This plate closes the right end of a lifter's girder, and a hanging leg must pass through it. Heights are from the top of the girder's rails, widths from its middle.

1. It joins two webs (221 to 233 mm out, from -80 up), a top plate (375 to 387 mm) and two rail tubes (121 to 221 mm out, -100 to 0).
2. Through it pass the carriage with its pads, 215 mm to each side and 10 to 190 mm high; bars along the webs up to 206 mm; the carriage's tracks on the rails, 125 to 185 mm out and 10 mm thick, which run out over the sill and are welded to it; racks within 108 mm of the middle, with screw heads up to 257 mm; and, on one side only, a cable chain 153 to 203 mm out, up to 249 mm.
3. The leg's post, 200 mm wide, hangs below.
4. Sheet covers end on it: 398 mm out up to 422 mm, then sloping to 284 mm out at 638 mm. They need M8 fixings at 55 and 385 mm in front, and one on the roof 150 mm out, on the chain's side. The girder's other end takes the same plate turned half round, with a few more holes, and needs the fixings on both sides.
5. An empty leg of 11 kN may stand on the sill.
6. Nothing may hang lower than -250 mm.

The plate has to be a frame round a large opening, so I cut it from one piece of 30 mm S355 by plasma. That thickness also leaves 11 mm of steel on each side of an M8 thread tapped into the edge, so the covers need no lugs here.

The window is 445 mm wide, 1.5 mm wider a side than the space between the webs, so the tracks along them can run out through it. Its sill is level with the rails. Below, a 220 mm slot gives the post 10 mm a side.

The cable chain needs height on one side only. There the window rises at full width to 315 mm. On the other side it steps in at 225 mm, just above the bar along the web, and the corner between web and top plate stays filled.

The outline follows the covers and ends 160 mm below the rails' top, which leaves a broad leg beside the slot to hold each rail. Inside corners are rounded by 8 or 15 mm.

The model, in CadQuery:

```python
"""End plate. Its window lets the carriage in, and its slot lets the leg post through.

x counts from the girder's middle, with the cable chain on the +x side. The top of the rails is at y = 1305, and z = 0 lies against the girder.
"""

import cadquery as cq

WELDED_PLAY = 1
FIT_UP = 1.5
END_T = 30
PLATE_FOOT, PLATE_KNEE, SLOT_HALF = (360, 1145), 1285, 110
BEAM_HALF, BEAM_CREASE, BEAM_ROOF = 398, 1727, (284, 1943)
WINDOW_SHOULDER, WINDOW_NECK, WINDOW_TOP = 1530, 143, 1620
RAIL_H = 100
RAIL_Z = 1205
RAIL_TOP = RAIL_Z + RAIL_H
SIDE_STRIP_T = 5
LINING_T = 12
SHIM_T = 3  # each shim is picked at assembly to set its slideway's play
PAD_T = LINING_T + SHIM_T
POST_HALF = 100
RUNNER_W = 100
RUNNER_SIDE = POST_HALF + RUNNER_W
WEB_IN = RUNNER_SIDE + PAD_T + WELDED_PLAY + SIDE_STRIP_T
WINDOW_HALF = WEB_IN + FIT_UP
BEAM_SCREW_Z = (1360, 1690)
ROOF_SCREW_Y = 150
PITCH = {4: 0.7, 5: 0.8, 6: 1, 8: 1.25, 10: 1.5, 12: 1.75, 14: 2, 16: 2, 20: 2.5}


def outline(*corners):
    """A plate through corners (x, y), or (x, y, r) where one is rounded."""
    body = cq.Workplane("XY").polyline([c[:2] for c in corners]).close().extrude(END_T)
    for x, y, r in (c for c in corners if len(c) > 2):
        body = body.edges(cq.selectors.NearestToPointSelector((x, y, END_T / 2))).fillet(r)
    return body


def both(*half):
    """Corners of one half, followed by their mirror images in x."""
    return (*half, *((-c[0], *c[1:]) for c in half[::-1]))


def core_depth(d, depth):
    """How deep the tap drill goes in a blind hole."""
    return depth + 3 * PITCH[d]


def core_d(d):
    core = d - PITCH[d]
    return round(core + 0.01, 1) if core <= 13 else core


def tapped(x, y, turn, d, depth):
    """A blind tapped hole at mid-thickness, running along +y before it is turned about z."""
    r, deep = core_d(d) / 2, core_depth(d, depth)
    return (
        cq.Workplane("XY")
        .polyline([(0, 0), (d / 2, 0), (d / 2, depth), (r, depth), (r, deep), (0, deep + 0.6 * r)])
        .close()
        .revolve(360, (0, 0, 0), (0, 1, 0))
        .rotate((0, 0, 0), (0, 0, 1), turn)
        .translate((x, y, END_T / 2))
    )


END_PLATE_HOLES = [*(tapped(k * BEAM_HALF, z, k * 90, 8, 14) for k in (-1, 1) for z in BEAM_SCREW_Z),
                   tapped(ROOF_SCREW_Y, BEAM_ROOF[1], 180, 8, 14)]

plate = outline(*both((*PLATE_FOOT, 15), (BEAM_HALF, PLATE_KNEE, 60), (BEAM_HALF, BEAM_CREASE, 10), (*BEAM_ROOF, 10)))
window = outline((-SLOT_HALF, PLATE_FOOT[1]), (SLOT_HALF, PLATE_FOOT[1]), (SLOT_HALF, RAIL_TOP, 8), (WINDOW_HALF, RAIL_TOP, 8), (WINDOW_HALF, WINDOW_TOP, 15),
                 (-WINDOW_NECK, WINDOW_TOP, 15), (-WINDOW_NECK, WINDOW_SHOULDER, 8), (-WINDOW_HALF, WINDOW_SHOULDER, 15), (-WINDOW_HALF, RAIL_TOP, 8), (-SLOT_HALF, RAIL_TOP, 8))

result = plate.cut(window)
for hole in END_PLATE_HOLES:
    result = result.cut(hole)
```
